This drum winds the 2 mm line on which a drone lowers its parcels: 5.7 m of travel, laid evenly without any guide mechanism, and a snagged line must be able to run right off. From the middle of the coil, the line comes from a guide wheel 200 mm away, and support faces stand 28.5 mm to either side; one holds an 8 mm plain bush with a flange 1 mm proud, and through the other comes a gear motor's 8 mm shaft with a flat, reaching to 16.5 mm. Floor and cover leave a radius of 38.5 mm, the line pulls with 56 N in hoisting and 150 at rest, the motor gives 2 N m, rain gets in, and 1,000 a year are needed.

With no guide mechanism the line must arrive almost square. A barrel 10 mm wide keeps it within atan(5/200) = 1.4°, so the drum has to be deep.

On a 16 mm barrel eleven layers of five turns hold 6.57 m. Two layers stay on in normal use, and their friction holds the line. Its end is only tucked through a 3 mm hole, so a snagged line can leave. The coil is 60 mm across; hoisting takes 56 × 0.029 = 1.6 N m.

The 74 mm flanges stand 7 mm above the coil. They clear floor and cover by 1.5 mm, less than the line's thickness, so it can't slip over there. Toward the guide wheel the rims run free, and only those 7 mm keep a slack line in. A deep coil spreads flanges most at the root, so they taper from 4 mm there to 2 at the rim.

Turning from bar makes flanges, journal and motor bore in one piece. An M4 set screw on the shaft's flat drives it. At 150 N the full coil turns with 150 × 0.029 = 4.35 N m; the screw's tip is 2.5 mm across, so with friction left out it sees 4.35 / 0.00125 = 3.5 kN, still to be tested.

The model, in build123d:

```python
"""Drum."""

from math import radians, tan
from build123d import *

DRUM_D = 16
DRUM_W = 10
DRUM_FLANGE = 74
CHEEKS = (-28.5, 28.5)
GRUB_X = 23
X = Vector(1, 0, 0)
CUT = Mode.SUBTRACT


def slope(angle):
    return tan(radians(angle))


def pin(at, way, d, length, draft=0, mode=Mode.ADD):
    """A round boss or hole in the part that is being built; it narrows by the draft."""
    plane = Plane(at, z_dir=way)
    add(Solid.make_cone(d / 2, d / 2 - length * slope(draft), length, plane) if draft else Solid.make_cylinder(d / 2, length, plane), mode=mode)


def ring(points, plane=Plane.XY):
    return Wire.make_polygon([plane.from_local_coords(p) for p in points])


def turned(profile, mode=Mode.ADD):
    """A profile of (radius, z) revolved about z."""
    revolve(Face(ring(profile, Plane.XZ)), Axis.Z, mode=mode)


DRUM_HUB_D, DRUM_HUB_END, DRUM_BORE_END = 20, 28, 13
DRUM_NECK_D, DRUM_SHOULDER, DRUM_JOURNAL, JOURNAL_D = 12, CHEEKS[0] + 1.5, CHEEKS[0] - 6.5, 7.95
FLANGE_ROOT, FLANGE_RIM = 4, 2  # the flanges thicken toward the barrel, where the coil spreads them most
LINE_HOLE_D, LINE_HOLE_Z = 3, 2 - DRUM_W / 2

half = DRUM_W / 2
with BuildPart() as drum:
    turned([(0, DRUM_JOURNAL), (JOURNAL_D / 2 - 0.5, DRUM_JOURNAL), (JOURNAL_D / 2, DRUM_JOURNAL + 0.5), (JOURNAL_D / 2, DRUM_SHOULDER), (DRUM_NECK_D / 2, DRUM_SHOULDER),
            (DRUM_NECK_D / 2, -half - FLANGE_ROOT), (DRUM_FLANGE / 2, -half - FLANGE_RIM), (DRUM_FLANGE / 2, -half),
            (DRUM_D / 2, -half), (DRUM_D / 2, half), (DRUM_FLANGE / 2, half), (DRUM_FLANGE / 2, half + FLANGE_RIM), (DRUM_HUB_D / 2, half + FLANGE_ROOT), (DRUM_HUB_D / 2, DRUM_HUB_END - 0.5),
            (DRUM_HUB_D / 2 - 0.5, DRUM_HUB_END), (4, DRUM_HUB_END), (4, DRUM_BORE_END), (0, DRUM_BORE_END)])
    pin((0, 0, GRUB_X), X, 4, DRUM_HUB_D, mode=CUT)  # M4, on the flat of the motor's shaft
    # The line's end is only doubled and tucked in here, and the first two layers hold it by friction: paid right out, a snagged line comes away.
    pin((-DRUM_D, 0, LINE_HOLE_Z), X, LINE_HOLE_D, 2 * DRUM_D, mode=CUT)

result = drum.part
```
